A thin end plate must stay fixed to a fully hardened steel foot that cannot be welded without a risk of cracks, and it should be fitted from one side with a light press. The plate is 0.6 mm thick with 1.25 mm holes, sunk at 90° to 1.8 mm; behind each, the foot has a blind hole of 1.10 to 1.14 mm, 3 mm deep with a small lead-in. Nothing may stand proud of the plate, because it strikes another plate at every empty closing, and the only pull comes from balls that roll against the plate in greased, dry-room service; 240,000 fasteners are used a year.

Because the hole is blind and hard, the fastener has to grip by its own shank. I make a drive rivet in 304 wire, headed cold, with a rolled knurl of 1.2 mm over its crests. Even in the widest hole, 1.14 mm, that is nominally 0.06 mm tight, and the hard steel flattens the crests rather than giving way.

The head is 1.6 mm across with a 90° underside, so it seats 0.1 mm below the plate's face in the 1.8 mm sink and never takes the blow of closing. Overall length is 3 mm, which puts 2.5 mm into the foot and leaves 0.5 mm free at the bottom. The end tapers to 0.9 mm over 0.3 mm, so the rivet finds its hole before the knurl bites. Heading suits 240,000 a year, as it wastes almost no wire. The rivets are blackened.

The model, in FreeCAD:

```python
"""Stopper rivet."""

import FreeCAD as App
import Part
from FreeCAD import Vector

EDGE = 0.3  # edge break and lead-in
RIVET_HEAD_D = 1.6
RIVET_D = 1.2
RIVET_L = 3
RIVET_LEAD = 0.15


def rivet_profile(shank):
    """The head's top lies on z = 0, the knurled shank below."""
    head_r, shank_r = RIVET_HEAD_D / 2, shank / 2
    return [(0, -RIVET_L), (shank_r - RIVET_LEAD, -RIVET_L), (shank_r, EDGE - RIVET_L), (shank_r, shank_r - head_r), (head_r, 0), (0, 0)]


points = [Vector(r, 0, z) for r, z in rivet_profile(RIVET_D)]
profile = Part.Face(Part.makePolygon(points + points[:1]))
rivet = profile.revolve(Vector(0, 0, 0), Vector(0, 0, 1), 360)

result = rivet
Part.show(result)
```
